Inside a small robot's tower, an upright panel shares the load of the roof with a parallel wall 10.5 mm to its right. The floor below and the roof above are both 4 mm wood, 63.75 mm apart; the roof runs from y = 0 to 43 mm, measured rearward from its front edge, and carries a 129 g loudspeaker centred at y = 23, directly above the panel. A circuit board stands between panel and wall from y = 4 to 52, and the floor is free back to y = 53.5, where a cross board begins. People will pick the whole robot up by the roof, which puts 6 N on the joints. It stays indoors, and the workshop builds 50 a year.

The weight on this panel is trivial; what matters is that it stands square and that the roof does not pull off. I rout it from 3 mm spruce with the grain upright, light and easy to glue.

The panel is 48.5 mm long, from y = 1.5 to 50, so it covers nearly all of the circuit board. Two tenons, 9 mm long and centred 26.5 mm apart, fix its direction on the floor. They are 3.5 mm deep, so they end 0.5 mm short of the underside.

On top, one stub 22 mm long and 2.3 mm high enters the roof without breaking through. If it alone carried the 6 N, its two glued faces, 101 mm², would see 0.06 MPa. The inside corners at tenons and stub have a 1.3 mm radius left by the cutter, so the slots must be made longer than the tenons.

The model, in FreeCAD:

```python
"""Divider, drawn lying flat: x runs rearward from the stub's middle, 21.5 mm behind the roof's front edge; y runs up from the floor's upper face; z is the thickness, from the right face to the left."""

import FreeCAD as App
import Part
from FreeCAD import Vector

STRIP_T = 4
MOTOR_TAPE_T = 1
ROUTED_R = 1.3
BOX_H = 21.5
DECK_Z = BOX_H / 2 + MOTOR_TAPE_T
STRIP_TOP = DECK_Z + STRIP_T
WALL_T = 3
DIVIDER_REAR = 4.5
DIVIDER_FRONT = -44
ROOF_Z = 79.5
TENON_L, TENON_H, TENONS_Y = 9, 3.5, (-37, -10.5)
STUB_L = 22
STUB_H = 2.3
STUB_Y = -24


def panel(corners):
    """A tower panel through those corners, with two tenons below and a stub tenon above. Corners are given as y rearward and z up, with the roof's front edge at y = -45.5 and the floor's upper face at z = 15.75."""
    points = [Vector(y - STUB_Y, z - STRIP_TOP, 0) for y, z in corners]
    body = Part.Face(Part.makePolygon(points + points[:1])).extrude(Vector(0, 0, WALL_T))
    tenons = [Part.makeBox(TENON_L, TENON_H, WALL_T, Vector(y - STUB_Y - TENON_L / 2, -TENON_H, 0)) for y in TENONS_Y]
    stub = Part.makeBox(STUB_L, STUB_H, WALL_T, Vector(-STUB_L / 2, ROOF_Z - STRIP_TOP, 0))
    body = body.multiFuse(tenons + [stub]).removeSplitter().Solids[0]
    inside = [(y - STUB_Y + k * TENON_L / 2, 0) for y in TENONS_Y for k in (-1, 1)] + [(k * STUB_L / 2, ROOF_Z - STRIP_TOP) for k in (-1, 1)]
    edges = [e for e in body.Edges if any(e.CenterOfMass.distanceToPoint(Vector(x, y, WALL_T / 2)) < 0.01 for x, y in inside)]
    return body.makeFillet(ROUTED_R, edges)


divider = panel([(DIVIDER_FRONT, STRIP_TOP), (DIVIDER_REAR, STRIP_TOP), (DIVIDER_REAR, ROOF_Z), (DIVIDER_FRONT, ROOF_Z)])

result = divider
Part.show(result)
```
